The front of a robotic hand's palm is open, with tendon tubes and a servo lying bare. Close it with something pleasant to hold; children will shake this hand. Datum: middle of the wrist axis, x to the thumb, z to the fingers, y to the back.

The palm's rim lies in the plane y −8 and is about 64 to 71 mm wide. Two bosses end there, at x −27.5, z 31 and x 31, z 43.5, each with a short cone 4.4 mm across at its foot and 1.2 high, and a 2 mm screw pilot. The finger roots begin at z 68 to 72.

Below, between two ears of the palm that stand 54.8 mm apart, the neck is a barrel of 14.5 mm radius that turns 35° either way. The thumb's block, 16.6 mm wide, turns about a line from x 30, z 36, outward and down at 45°. The thumb servo's lead runs down inside near x −20, in front of the rim, and out at the wrist.

Loads of 50 g lie on it. 100 a year.

People touch this face, so I print it in resin, which comes out smooth, with the supports on the hidden side. The 50 g weigh only 0.5 N, but a handshake presses far harder. I take 100 N spread over the face, and reckon the face as a flat plate of 65 x 55 mm that rests on its edges: 100 / (65 x 55) = 0.028 MPa, and 0.37 x 0.028 x 55² / 1.4² = 16 MPa. A tough resin like ABS bears about 40 MPa, so a 1.4 mm wall is enough.

The face is a low crown that stands 14.5 mm in front of the hand's middle, which leaves room inside for the lead. A mound rises 3.4 mm further near the thumb. The outer rim is rounded to 4 mm, and the curved edges at the thumb and wrist to 1.1 mm.

The thumb's recess follows the block with 0.5 mm to spare along its side, and the lower edge clears the barrel by 0.5 mm. A notch there lets the lead out. The top edge ends at z 64 to 69, below the finger roots.

Two columns inside meet the palm's bosses. Their 4.8 mm sockets fit over the cones and locate the cover before the screws go in, and the heads lie about flush with the face or below it.

CAD program (CadQuery, mm):

```python
"""Palm cover. The wrist axis lies at z = 155 here, so z is 155 more than in the brief; x and y are the same."""

from math import hypot
import cadquery as cq

PLAY = 0.2
CLEAR_D = 2.3
SEAT_D = 4.4
BOSS_D = 6
WRIST_Z = 155
BARREL_R = 14.5
LEAD_SLOT = (-22.5, -15, -20, 63)
EAR_IN = 27.4
PALM_BOTTOM, SPLIT_Y = 164.5, -8
PALM_WALL = 1.4
PALM_ROWS = [(158, -31.3, 31), (167, -31.8, 32.3), (176, -32.6, 34.8), (186, -33.3, 36.8), (196, -33.6, 37), (206, -33.4, 35.2), (218, -33.2, 33.6), (229, -33.1, 33.3), (240, -33.1, 33.3)]  # z, left, right
COVER_TOP = [(-33.2, 219.3), (-10, 221.6), (10, 223.6), (33.5, 222)]
COVER_FRONT, COVER_EDGE_R, COVER_LIP_R = 14.5, 4, 1.1
MOUND_AT, MOUND_SIZE, MOUND_H, MOUND_BLEND = (27, 176), (37, 37), 3.4, 0.32
COVER_SCREWS = [(-27.5, 186, -12.4), (31, 198.5, -13.4)]  # x, z, y of the head's seat
SWIVEL_AT = (30, 3, 191)
SWIVEL_TILT = 45
BLOCK_W, BLOCK_GAP, RECESS_R = 16.6, 0.5, 4
SWIVEL = cq.Location(SWIVEL_AT, (0, 180 - SWIVEL_TILT, 0))


def recess(grown, corner):
    """The thumb's recess, or the walls round it."""
    end, side = grown
    block = (
        cq.Workplane("XZ", origin=(0, 30, 0))
        .moveTo(BLOCK_W / 2 + BLOCK_GAP + side - 40, -end)
        .rect(40, 40, centered=False)
        .extrude(60)
        .edges("|Y").edges(">X").edges("<Z")
        .fillet(corner)
    )
    return cq.Workplane(obj=block.val().moved(SWIVEL))


def wrist_drum(radius):
    """The room of the neck, between the ears."""
    return cq.Workplane("YZ", origin=(-EAR_IN, 0, WRIST_Z)).circle(radius).extrude(2 * EAR_IN)


def cover_depth(x, z):
    """How far the palm's face stands forward: a low crown, and the mound at the thumb."""
    crown = COVER_FRONT - 0.8 * (x / 33) ** 2 - 1.2 * max(0, (z - 195) / 27) ** 2
    rise = min(max((1 - hypot((x - MOUND_AT[0]) / MOUND_SIZE[0], (z - MOUND_AT[1]) / MOUND_SIZE[1])) / MOUND_BLEND, 0), 1)
    return crown + MOUND_H * rise * rise * (3 - 2 * rise)


def corner_arc(first, second, radius):
    """Where a round corner leaves the first curve and meets the second (clockwise in XZ), and its middle."""
    u, v = first.paramAt(1), second.paramAt(0)
    across = cq.Vector(0, 1, 0)
    for _ in range(40):
        s = first.tangentAt(u, mode="parameter")
        t = second.tangentAt(v, mode="parameter")
        start = first.positionAt(u, mode="parameter") + across.cross(s) * radius
        end = second.positionAt(v, mode="parameter") + across.cross(t) * radius
        gap = end - start
        turn = s.cross(t).y
        u += gap.cross(t).y / turn
        v += gap.cross(s).y / turn
    middle = start - across.cross(s + t).normalized() * radius
    return u, v, middle


def cover_form(inset):
    rows = [row for row in PALM_ROWS if row[0] < COVER_TOP[0][1] - 5]
    top = [(COVER_TOP[0][0] + inset, COVER_TOP[0][1] - inset), *[(x, z - inset) for x, z in COVER_TOP[1:-1]], (COVER_TOP[-1][0] - inset, COVER_TOP[-1][1] - inset)]
    sections = [
        cq.Workplane("XY", origin=(0, 0, z))
        .spline([(x, inset - cover_depth(x, z)) for x in range(-42, 43, 6)])
        .lineTo(42, SPLIT_Y + inset)
        .lineTo(-42, SPLIT_Y + inset)
        .close()
        .val()
        for z in range(152, 231, 6)
    ]
    left = [(x + inset, z) for z, x, _ in rows] + [top[0]]
    right = [top[-1]] + [(x - inset, z) for z, _, x in reversed(rows)]
    left, top, right = [cq.Edge.makeSpline([cq.Vector(x, 0, z) for x, z in points]) for points in (left, top, right)]

    corner_r = COVER_EDGE_R + 0.5 - inset
    left_end, top_start, left_middle = corner_arc(left, top, corner_r)
    top_end, right_start, right_middle = corner_arc(top, right, corner_r)
    left = left.trim(left.paramAt(0), left_end)
    top = top.trim(top_start, top_end)
    right = right.trim(right_start, right.paramAt(1))
    outline = cq.Wire.assembleEdges([
        left,
        cq.Edge.makeThreePointArc(left.endPoint(), left_middle, top.startPoint()),
        top,
        cq.Edge.makeThreePointArc(top.endPoint(), right_middle, right.startPoint()),
        right,
        cq.Edge.makeLine(right.endPoint(), left.startPoint()),
    ])
    form = cq.Workplane(obj=cq.Solid.makeLoft(sections)).intersect(
        cq.Workplane("XZ").add(outline).toPending().extrude(25)
    )
    form = (
        form.edges()
        .filter(lambda e: max(v.Y for v in e.Vertices()) < SPLIT_Y - 1 and e.Center().z > rows[0][0] + 1)
        .fillet(COVER_EDGE_R - inset)
    )
    return form.cut(cq.Workplane("XY", origin=(0, 0, PALM_BOTTOM + inset)).rect(100, 60).extrude(-20))


room = (
    cover_form(PALM_WALL)
    .cut(wrist_drum(BARREL_R + 0.5 + PALM_WALL))
    .cut(recess((PALM_WALL, PALM_WALL), RECESS_R + PALM_WALL))
    .cut(
        cq.Workplane("XZ", origin=(0, SPLIT_Y + 15, 0))
        .pushPoints([(x, z) for x, z, _ in COVER_SCREWS])
        .circle(BOSS_D / 2 + 0.4)
        .extrude(30)
    )
)

part = cover_form(0).cut(recess((0, 0), RECESS_R))
sharp = [face for face in part.faces().vals() if face.geomType() in ("PLANE", "CYLINDER") and face.Center().y < SPLIT_Y - 1 and face.Center().z < SWIVEL_AT[2] + 8]
lip = [edge for face in sharp for edge in face.Edges() if edge.Center().y < SPLIT_Y - 2 and edge.geomType() != "LINE"]
part = part.newObject(lip).fillet(COVER_LIP_R)
part = part.cut(room).cut(wrist_drum(BARREL_R + 0.5))
part = part.cut(  # way for the swivel servo's lead
    cq.Workplane("XY", origin=(sum(LEAD_SLOT[:2]) / 2, SPLIT_Y, WRIST_Z + BARREL_R))
    .box(LEAD_SLOT[1] - LEAD_SLOT[0], 4, 8)
)
for x, z, seat in COVER_SCREWS:
    part = part.cut(cq.Workplane("XZ", origin=(x, seat, z)).circle(SEAT_D / 2).extrude(6))
    part = part.cut(cq.Workplane("XZ", origin=(x, seat, z)).circle(CLEAR_D / 2).extrude(-8))
    part = part.cut(cq.Workplane("XZ", origin=(x, SPLIT_Y, z)).circle(SEAT_D / 2 + PLAY).extrude(1.5))

result = part
```
